This shaft carries the rotor of a small servo motor and drives a clamping hub. Measured rearward from the motor's mounting face, the hub grips a 14 h6 end that starts at -30 mm and needs an M5 centre hole. An optional seal runs on 15 mm diameter between -2 and 5 mm. A 6202 bearing sits at 7 to 18 mm and a 6000 at 109 to 117 mm. The rotor core, bore 14 H6, lies at 32 to 95 mm with a 2.5 mm disc at each end, and is slid on from the rear. An encoder hub with an 8 mm bore is held by an M3 screw against the shaft's rear end at 128 mm. Loads are 350 N sideways at -15 mm, 65 N along the axis and 5.6 Nm, at 3,000 rpm. We need 20,000 a year.

Everything on this part is round and several fits are fine, so I turn it from C45 bar, harden and temper it, and grind the seats between centres. The centre holes at both ends serve for that too.

The bearings' centres are 100.5 mm apart, which puts 96 N on the rear one. Bending peaks in the relief at the front of the rotor seat, 13.6 mm across: 96 N × 83.5 mm / 248 mm³ = 32 MPa. That is low for this steel.

A 19.5 mm collar separates the front bearing from the first disc. The rotor seat is 14.02 mm, for a press fit of 0.007 to 0.026 mm. Behind it the shaft drops to 12.4 mm, so that the core passes freely and the 10 mm rear bearing still has a 1.2 mm step to sit against, less a 0.4 mm chamfer. Each ground shoulder has a relief 1 mm wide and 0.2 mm deep for the wheel to run out.

The model, in build123d:

```python
"""Shaft."""

from build123d import *

SHAFT_D, SHAFT_OUT, SHOULDER_AT, END_THREAD, SHAFT_CHAMFER, RUN_OUT = 14, 30, -2, 12.5, 0.4, 1  # h6
CENTRE = (8.1, 5.3, 4)  # DIN 332 DS M5: mouth, guard bore, its depth
FRONT_BEARING, FRONT_AT = (15, 35, 11), 7  # 6202, fixed
REAR_BEARING, REAR_AT = (10, 26, 8), 109  # 6000, floating
COLLAR_D, SEAT_D, NECK_D, STUB_D, SHAFT_END, STUB_THREAD, STUB_CENTRE = 19.5, 14.02, 12.4, 7.99, 128, 6.5, 4.4
BEARING_GRIP = 0.01
STACK_AT, STACK_L = 32, 63  # sheets of 0.35
DISC_T = 2.5
STACK_END = STACK_AT + STACK_L


def outline(corners, plane=Plane.XY):
    """A polygon; a third number rounds its corner."""
    with BuildSketch(plane) as sketch:
        Polygon(*[c[:2] for c in corners], align=None)
        for x, y, r in (c for c in corners if len(c) == 3):
            fillet(sketch.vertices().sort_by_distance((x, y, 0))[0], r)
    return sketch.sketch


def half(*corners):
    """Half a section to revolve, from (diameter, z) corners."""
    return outline([(d / 2, *rest) for d, *rest in corners], Plane.XZ)


def tapped(depth, d=3, core=2.5):
    """A blind tapped hole, down from z = 0."""
    drilled = depth + 3 * (d - core)
    with BuildPart() as part:
        revolve(half((0, 0), (d, 0), (d, -depth), (core, -depth), (core, -drilled), (0, -drilled - 0.3 * core)), Axis.Z)
    return part.part


def shaft_steps():
    """(diameter, from, to) of each step."""
    stations = [-SHAFT_OUT, SHOULDER_AT, FRONT_AT + FRONT_BEARING[2], STACK_AT - DISC_T, STACK_END + DISC_T + 1, REAR_AT,
                REAR_AT + REAR_BEARING[2] + 0.5, SHAFT_END]
    sizes = SHAFT_D, FRONT_BEARING[0] + BEARING_GRIP, COLLAR_D, SEAT_D, NECK_D, REAR_BEARING[0] + BEARING_GRIP, STUB_D
    return list(zip(sizes, stations, stations[1:]))


def shaft_reliefs():
    """(diameter, from) of the wheel's run-out at each ground shoulder."""
    return [(d - 0.4, rear - RUN_OUT if rear <= FRONT_AT + FRONT_BEARING[2] else front)
            for d, front, rear in shaft_steps() if d not in (COLLAR_D, NECK_D)]


with BuildPart() as part:
    corners, c = [], SHAFT_CHAMFER
    for d, front, rear in shaft_steps():
        corners += [(d - 2 * c, front), (d, front + c)] if front < STACK_AT - DISC_T else [(d, front)]
        corners += [(d, rear - c), (d - 2 * c, rear)] if front > FRONT_AT else [(d, rear)]
    revolve(half((0, -SHAFT_OUT), *corners, (0, SHAFT_END)), Axis.Z)
    for d, z in shaft_reliefs():
        revolve(half((d, z), (d + 1, z), (d + 1, z + RUN_OUT), (d, z + RUN_OUT)), Axis.Z, mode=Mode.SUBTRACT)
    front, rear = tapped(END_THREAD, 5, 4.2), tapped(STUB_THREAD)
    with Locations(Pos(0, 0, -SHAFT_OUT) * Rot(180, 0, 0)):
        add(front, mode=Mode.SUBTRACT)
        CounterSinkHole(CENTRE[1] / 2, CENTRE[0] / 2, CENTRE[2], 60)
    with Locations((0, 0, SHAFT_END)):
        add(rear, mode=Mode.SUBTRACT)
        CounterSinkHole(1.5, STUB_CENTRE / 2, 2, 60)

result = part.part
```
